Upper housing of a window cleaning robot; 30,000 a year. Millimetres from the robot's middle on the glass: y up the window, z off the glass.

- Chassis: 216 square, corner radius 5, seam at z 22. Its lip is 1 wide and 2 high, with its outside 106.8 from the middle. Towers end at z 46, with 3.2 holes at (±50, ±97) and (±97, ±66).
- Round cover: 181 across, z 61 to 63. A centring ring under it is 155.2 across. Bosses of 6.2 reach z 53 at (±20, ±81.5) and (±62, ±56.5). A screw head lies under it at (0, 84).
- Rope stud: 9 across, ends at z 64, at (-66.5, -82.5); it may pull sideways.
- Power socket: nose 7 across at (-78, -71.5), under a 9 x 1.6 ring. Its two screw ears lie 8.5 from there, at 45 and 225 degrees, with their upper side at z 55.5.
- Corner plungers at (±103, ±103) rise to z 28.8.
- The cover is pulled outward with 150 N.
- 8 l/s of damp air must leave.

The shell is mostly a set of seats for its neighbours, so I mould it in ABS with 2.2 mm walls, opening toward the seam. The skirt leans in from 216 to 214.5 mm for draft, then a shoulder rises to a 204 mm plateau at z 64.

The cover drops into a 181.5 mm recess and rests on a ledge, whose 156 mm opening takes its ring. Eight cups below the ledge take its bosses. Screws through their 2 mm floors carry the 150 N and stay hidden; even if four of them took it all, that is 38 N each. The ledge is cut away at (0, 84) for the screw head.

A sleeve with a 9.5 mm bore, reaching down to z 56, supports the rope stud against side pull. The corners are hollowed to z 30 over the plungers.

Air leaves mainly through 15 slots of 2.5 x 16 mm in the bottom wall, where water doesn't run in. They have 580 mm², so 8 l/s passes at no more than 14 m/s. They cost one side core. Three more slots open in the front.

The model, in CadQuery:

```python
"""Top shell."""

import math
import cadquery as cq

WALL = 2.2
DRAFT = 1.5
RIB_DRAFT = 0.5
PILOT = 2.3
CLEAR = 3.2
BOSS = 6.2
SMALL_PILOT = 1.7
SMALL_BOSS = 4.8
BODY, CORNER_R = 216, 5
SEAM_Z = 22
CREASE_Z = 51
FACE_Z = 64
COVER_Z = 63
CEILING_Z = FACE_Z - WALL
CREASE, CREASE_R, PLATEAU, PLATEAU_R = 214.5, 8, 204, 49
LIP = 1
LIP_H = 2
SEAM_PLAY = 0.15
SEAM_BREAK = 0.3
SLOT_AT, SLOT_W, SLOT_PITCH, SLOT_LENGTHS = 77, 2.4, 4.3, (16.5, 20.5, 16.5)
INLET_AT, ANCHOR_AT = (-78, -71.5), (-66.5, -82.5)
PORT_RING_D = 9
PORT_RING_T = 1.6
PORT_NOSE_D = 7
VENTS, VENT_PITCH, VENT_W, VENT_H, VENT_Z = 15, 5.5, 2.5, 16, 37  # exhaust in the bottom wall
TOWERS = [(a * x, b * y) for x, y in ((50, 97), (97, 66)) for a in (1, -1) for b in (1, -1)]
TOWER_Z = 46
COVER_D, COVER_T, COVER_GAP, BEVEL_D, LEDGE_D = 181, 2, 0.25, 186, 156
LEDGE_Z = COVER_Z - COVER_T
COVER_SCREWS = [(a * x, b * y) for x, y in ((20, 81.5), (62, 56.5)) for a in (1, -1) for b in (1, -1)]
CUP_Z = 53
CUP_FLOOR = 2
UPPER_POSTS = [(-7, 57), (7, 57), (0, 84)]
ROLLER_AT = 103
CLIP_ROOM_D, CLIP_ROOM_Z = 6.8, 30  # in the shell's corners
ANCHOR_SLEEVE_Z = 56
SOCKET_EARS = 8.5
SOCKET_Z = 55.5


def polar(radius, angle, centre=(0, 0)):
    return centre[0] + radius * math.cos(math.radians(angle)), centre[1] + radius * math.sin(math.radians(angle))


CORNERS = [(a * ROLLER_AT, b * ROLLER_AT) for a in (1, -1) for b in (1, -1)]
SOCKET_SCREWS = [polar(SOCKET_EARS, angle, INLET_AT) for angle in (45, 225)]


def lean(height, draft):
    return abs(height) * math.tan(math.radians(draft))


def rounded(width, length, radius):
    return cq.Sketch().rect(width, length).vertices().fillet(radius)


def cone(places, z0, z1, d0, d1):
    (z0, d0), (z1, d1) = sorted([(z0, d0), (z1, d1)])
    if d0 == d1:
        solid = cq.Solid.makeCylinder(d0 / 2, z1 - z0)
    else:
        solid = cq.Solid.makeCone(d0 / 2, d1 / 2, z1 - z0)
    return cq.Workplane("XY", origin=(0, 0, z0)).pushPoints(places).eachpoint(solid, True)


def post(body, places, root, tip, d, draft=RIB_DRAFT):
    """Round posts that measure d at the tip."""
    return body.union(cone(places, root, tip, d + 2 * lean(tip - root, draft), d))


def bore(body, places, mouth, floor, d, draft=0, lead=0):
    """Cored holes that measure d at the mouth, with a lead-in chamfer."""
    body = body.cut(cone(places, mouth, floor, d, d - 2 * lean(floor - mouth, draft)))
    if lead:
        body = body.cut(cone(places, mouth, mouth + math.copysign(2 * lead, floor - mouth), d + 2 * lead, d - 2 * lead))
    return body


def shell_form(wall=0):
    """The shell's outside, or with a wall the room in it: a drafted skirt and a shoulder that rises to the plateau."""
    rows = [(SEAM_Z, BODY - 2 * wall, CORNER_R - wall),
            (CREASE_Z - 0.6 * wall, CREASE - 2 * wall, CREASE_R - wall),
            (FACE_Z - wall, PLATEAU - 1.5 * wall, PLATEAU_R - wall / 2)]
    sections = [rounded(width, width, radius).moved(cq.Location(cq.Vector(0, 0, z))) for z, width, radius in rows]
    return cq.Workplane("XY").placeSketch(*sections).loft(ruled=True)


cover_r = COVER_D / 2 + COVER_GAP
shell = shell_form().cut(shell_form(WALL))
rebate = WALL - LIP - SEAM_PLAY
shell = shell.cut(
    cq.Workplane("XY", origin=(0, 0, SEAM_Z))
    .placeSketch(rounded(BODY - 2 * rebate, BODY - 2 * rebate, CORNER_R - rebate))
    .extrude(LIP_H + SEAM_PLAY)
)

# Room in each corner for the plunger's clip and the switch's lever to rise
shell = bore(shell, CORNERS, SEAM_Z, CLIP_ROOM_Z, CLIP_ROOM_D, DRAFT)

# The recess and ledge that carry the round cover, with a cup for each of its bosses
shell = post(shell, [(0, 0)], CEILING_Z, LEDGE_Z - WALL, 2 * (cover_r + WALL), DRAFT)
shell = post(shell, COVER_SCREWS, LEDGE_Z - WALL, CUP_Z - CUP_FLOOR, BOSS + 4, 1)
shell = shell.cut(
    cq.Workplane("XZ")
    .polyline([(0, LEDGE_Z - 3), (LEDGE_D / 2, LEDGE_Z - 3), (LEDGE_D / 2, LEDGE_Z), (cover_r, LEDGE_Z),
               (cover_r, COVER_Z), (BEVEL_D / 2, FACE_Z), (0, FACE_Z)])
    .close()
    .revolve(360, (0, 0, 0), (0, 1, 0))
)
shell = bore(shell, COVER_SCREWS, LEDGE_Z, CUP_Z, BOSS + 0.6, 1, lead=0.4)
shell = bore(shell, COVER_SCREWS, CUP_Z, CUP_Z - CUP_FLOOR, CLEAR)
shell = shell.cut(
    cq.Workplane("XY", origin=(0, UPPER_POSTS[2][1] - 2, LEDGE_Z - 3))
    .placeSketch(rounded(10, 14, 4))
    .extrude(3)
)

# Three exhaust slots
for k, length in zip((-1, 0, 1), SLOT_LENGTHS):
    x, y = polar(k * SLOT_PITCH, 135, (SLOT_AT, SLOT_AT))
    shell = shell.cut(
        cq.Workplane("XY", origin=(x, y, CEILING_Z)).slot2D(length, SLOT_W, 45).extrude(FACE_Z - CEILING_Z)
    )
# The slots' rims are the only short edges in the top face
shell = shell.edges(">Z").filter(lambda edge: edge.Length() < max(SLOT_LENGTHS)).chamfer(SEAM_BREAK)

# The sleeve that takes the rope's side pull from the anchor
shell = post(shell, [ANCHOR_AT], CEILING_Z, ANCHOR_SLEEVE_Z, PORT_RING_D + 3.6, 1)
shell = bore(shell, [ANCHOR_AT], ANCHOR_SLEEVE_Z, FACE_Z, PORT_RING_D + 0.5, 0.7, lead=0.4)

# The power inlet, and the bosses of its socket
shell = post(shell, [INLET_AT], CEILING_Z, CEILING_Z - 1.4, PORT_RING_D + 3, 0)
shell = post(shell, SOCKET_SCREWS, CEILING_Z, SOCKET_Z, SMALL_BOSS)
shell = bore(shell, [INLET_AT], FACE_Z, FACE_Z - PORT_RING_T, PORT_RING_D + 0.2)
shell = bore(shell, [INLET_AT], CEILING_Z - 1.4, FACE_Z, PORT_NOSE_D + 0.3, lead=0.4)
shell = bore(shell, SOCKET_SCREWS, SOCKET_Z, CEILING_Z, SMALL_PILOT, RIB_DRAFT, lead=0.2)

# Bosses for the chassis screws
shell = post(shell, TOWERS, CEILING_Z + 0.5, TOWER_Z, BOSS)
shell = bore(shell, TOWERS, TOWER_Z, CEILING_Z - 0.4, PILOT, RIB_DRAFT, lead=0.3)
shell = shell.cut(
    cq.Workplane("XZ", origin=(0, -BODY / 2, VENT_Z))
    .rarray(VENT_PITCH, 1, VENTS, 1)
    .slot2D(VENT_H, VENT_W, 90)
    .extrude(-2 * WALL)
)

result = shell
```
